- Closes the front of a live centre's housing, holds the seal, and sets the bearing preload, about 1.3 kN.
- Zero is the front face of the bearing's outer ring, plus outward, in mm. Press on this ring only: 47 to 55 across.
- Housing: 55 bore to +1.5, opening to 55.6 at +2.5; 56.3 relief, +2.5 to +4.1; M56 x 0.75 thread, +4.1 to +10.5; end face at +10.5, 59 across. Tolerances can let the cover sink 0.58 deeper.
- Seal: 35 x 47 x 7, pressed in from the bearing side.
- Turning inside it: a 35 collar up to +9.6, then a 34 hub; in front, a 47 disc from +15.6.
- Adjusted in place through two 4.2 holes in that disc, on a 41 circle.
- Coolant and chips in front. 1,500 a year.

The cover must push squarely on the outer ring and hold the seal true to the shaft. So it is turned from C45 bar with pressing face, register, thread and seal seat cut in one chucking, then drilled and blackened.

The 54.97 register centres it in the bearing's own seat in the housing. The fine thread sets the preload: 15° of turn moves it 0.03 mm. A few drops of low-strength thread locker keep the setting, and let go to the spanner. The flange starts at +11.1, 0.6 off the housing, so even with 0.58 of sinking it reaches the bearing before the housing. Only 0.02 is left then, so the fitter checks the gap after the last turn.

The seal seat is 7.5 deep. Ahead of it the bore steps from 36 to 35, which leaves 0.5 round the collar and the hub and makes the gap bend. The front face ends at +15.1, another 0.5 from the disc.

Two blind holes, 4 across and 4 deep, take a pin spanner. They stop 3.6 short of the seal seat, so coolant can't pass through them.

The part in FreeCAD (millimetres):

```python
"""Front cover."""

import FreeCAD as App
import Part
from FreeCAD import Vector

front_z = 67.5
edge = 0.3  # broken edges
front_od = 55
front_width = 19
thrust_width = 16
seal_bore, seal_od, seal_width = 35, 47, 7  # DIN 3760 A
spacer_width = 2.5
thrust_z = 19.5
spacer_z = thrust_z + thrust_width
bearing_z = spacer_z + spacer_width
shoulder_z = bearing_z + front_width
ramp = 1
root_r = 0.5
lead = 0.5
cover_thread = 56
relief_width = 1.6
seam = 0.6  # short bearings and all other limits together close it by 0.58, so the cover always reaches the outer ring
cover_d, cover_face_d, cover_rim, cover_land, cover_r = 58, 52.5, 4, 1, 1.5
cover_spigot = front_z + seam - shoulder_z
cover_length = cover_spigot + cover_rim
register_d, register_length = front_od - 0.03, 3  # high limit of f7, in the bearing seat
cover_neck_d, cover_thread_length = cover_thread - 1.4, cover_spigot - relief_width
seal_depth = seal_width + 0.5
pin_d, pin_depth, pin_circle, pin_count = 4, 4, 41, 2  # for a pin spanner
shield_gap = 0.5
shield_z = shoulder_z + cover_length + shield_gap
hub_d = 34
hub_length = 6
collar_z = shield_z - hub_length  # the hub seats on the spindle's collar
cover_bore, recess_d = hub_d + 2 * shield_gap, seal_bore + 2 * shield_gap  # labyrinth round hub and collar
recess_depth = collar_z + shield_gap - shoulder_z
register_outline = [(register_d - 2 * edge, 0), (register_d, edge), (register_d, register_length)]
thread_outline = [(cover_thread, register_length + lead), (cover_thread, cover_thread_length)]
rim_outline = [(cover_d, cover_spigot), (cover_d, cover_spigot + cover_land), (cover_face_d, cover_length)]
seal_seat = [(seal_od + 2 * edge, 0), (seal_od, ramp), (seal_od, seal_depth), (recess_d, seal_depth),
             (recess_d, recess_depth), (cover_bore, recess_depth), (cover_bore, cover_length)]


def section(*points):
    """Half a section through the axis."""
    corners = [Vector(d / 2, 0, z) for d, z in points]
    return Part.Face(Part.makePolygon(corners + corners[:1]))


def circles(shape, d, z):
    """Edges of diameter d round the axis at height z."""
    return [e for e in shape.Edges
            if isinstance(e.Curve, Part.Circle)
            and abs(e.Curve.Radius - d / 2) < 1e-4
            and (e.Curve.Center - Vector(0, 0, z)).Length < 1e-4]


profile = section(*register_outline, *thread_outline, (cover_neck_d, cover_thread_length), (cover_neck_d, cover_spigot),
                  *rim_outline, *seal_seat[::-1])
cover = profile.revolve(Vector(0, 0, 0), Vector(0, 0, 1), 360)
cover = cover.makeFillet(cover_r, circles(cover, cover_face_d, cover_length))
cover = cover.makeFillet(root_r, circles(cover, seal_od, seal_depth))

pin_hole = Part.makeCylinder(pin_d / 2, pin_depth, Vector(pin_circle / 2, 0, cover_length - pin_depth))
for i in range(pin_count):
    cover = cover.cut(pin_hole.rotated(Vector(0, 0, 0), Vector(0, 0, 1), i * 360 / pin_count))

result = cover
Part.show(result)
```
